An encoder's frame rides on the motor shaft with its own bearings. Something must keep it from turning, yet let it follow the shaft.

Four M3 screws lie on a radius of 26.4 about the shaft's axis, all in one plane: those at 0° and 180° go into the motor, those at 90° and 270° into the frame. The frame's bearing boss, up to 26.4 across, passes through the middle. All round, the room ends at a bore of 63. Along the axis there are at least 1.5 mm on either side.

The frame may sit 0.3 mm off along the axis, and runs out by 0.05 mm across it at up to 2000 rpm. Bearing drag is up to 0.01 N m. One encoder step is 6 microradians, and drag should not turn the frame by more than two steps. There must be no play. 10,000 a year.

No play and no wear point to a flat leaf: 301 spring steel, 0.8 mm thick. Holes and outline are stamped in one stroke.

A 37 mm square plate with a 29 mm bore floats round the boss. Along each side runs a link, 1.5 mm wide and 23 mm free, to a pad with a 3.5 mm hole. Opposite links hold the same body.

Turning pulls and pushes the links lengthwise. Each has 190,000 x 1.2 / 23 = 9900 N/mm at a 23.5 mm arm. The 4 mm wide necks at their roots bend too, at about 13,000 N/mm, which leaves 5600 for both. On a rigid plate that makes about 3100 N m/rad, so 0.01 N m turns the frame by about 3.2 microradians.

But the plate is not rigid. Its sides narrow to 4 mm, and the links' pulls at its corners, 0.2 N each, rack it into a diamond. Taken as beams of varying width, the sides add about 5.3 microradians. That makes about 8.5, or nearly one and a half steps where two are allowed.

This sets the thickness. Stiffness against turning grows with it, so in a leaf of 0.3 mm the frame would turn by 8.5 x 0.8 / 0.3 = 23 microradians, or nearly four steps: too soft by a factor of almost two.

The 0.5 mm more than such a thin leaf would push the frame along the axis, further than the 0.3 mm that it may sit off. The frame's designer is therefore asked to make its feet 0.5 mm shorter. At least 1 mm then stays free between leaf and frame.

Other motions bend the links. An axial offset of 0.3 mm puts 0.15 on each link, about 130 MPa. A run-out of 0.05 mm bends a pair sideways, about 80 MPa. Both are low for spring steel. Inner corners are rounded to 1 mm or more.

CAD program (CadQuery, mm):

```python
"""Encoder coupling. Two opposite links hold on to the motor and two to the frame: stiff against turning, they yield across and along the axis.

It is drawn with its links along x and y. Turned by 27° about z, its holes come to 0°, 90°, 180° and 270°."""

import math
import cadquery as cq

CLEAR = {3: 3.5, 4: 4.5}  # clearance holes; the medium row of ISO 273 has 3.4 and 4.5
COUPLING_T = 0.8  # keeps the plate's narrow sides from racking too far under the links' pulls
COUPLING_PLATE = 37
COUPLING_BORE = 29
COUPLING_PAD, COUPLING_PAD_AT, LINK_W, LINK_ROOT = 7, (12, 23.5), 1.5, 4


def polar(r, degrees):
    return r * math.cos(math.radians(degrees)), r * math.sin(math.radians(degrees))


def turned(point, degrees):
    """A point of the xy plane, turned about the axis."""
    return polar(math.hypot(*point), math.degrees(math.atan2(point[1], point[0])) + degrees)


COUPLING_PADS = [turned(COUPLING_PAD_AT, 90 * k) for k in range(4)]


def coupling_corners():
    """Corners (x, y, radius) of the coupling: a square plate with a link and its pad along each side."""
    (x, y), plate, pad, link = COUPLING_PAD_AT, COUPLING_PLATE / 2, COUPLING_PAD / 2, LINK_W / 2
    quarter = [(y + link, plate, 1), (LINK_ROOT - plate, plate, 1), (LINK_ROOT - plate, y - link, 1), (x - pad, y - link, 1), (x - pad, y - pad, 1),
               (x + pad, y - pad, 2), (x + pad, y + pad, 2), (x - pad, y + pad, 1), (x - pad, y + link, 1)]
    return [(*turned(corner[:2], 90 * k), corner[2]) for k in range(4) for corner in quarter]


coupling = cq.Workplane("XY").polyline([corner[:2] for corner in coupling_corners()]).close().extrude(COUPLING_T)
for radius in (1, 2):
    corners = [cq.Vector(x, y, COUPLING_T / 2) for x, y, r in coupling_corners() if r == radius]
    coupling = (
        coupling.edges("|Z")
        .filter(lambda e: any((e.Center() - corner).Length < 0.01 for corner in corners))
        .fillet(radius)
    )

coupling = (
    coupling.faces(">Z").workplane(origin=(0, 0, 0))
    .hole(COUPLING_BORE)
    .faces(">Z").workplane(origin=(0, 0, 0))
    .pushPoints(COUPLING_PADS)
    .hole(CLEAR[3])
)

result = coupling
```
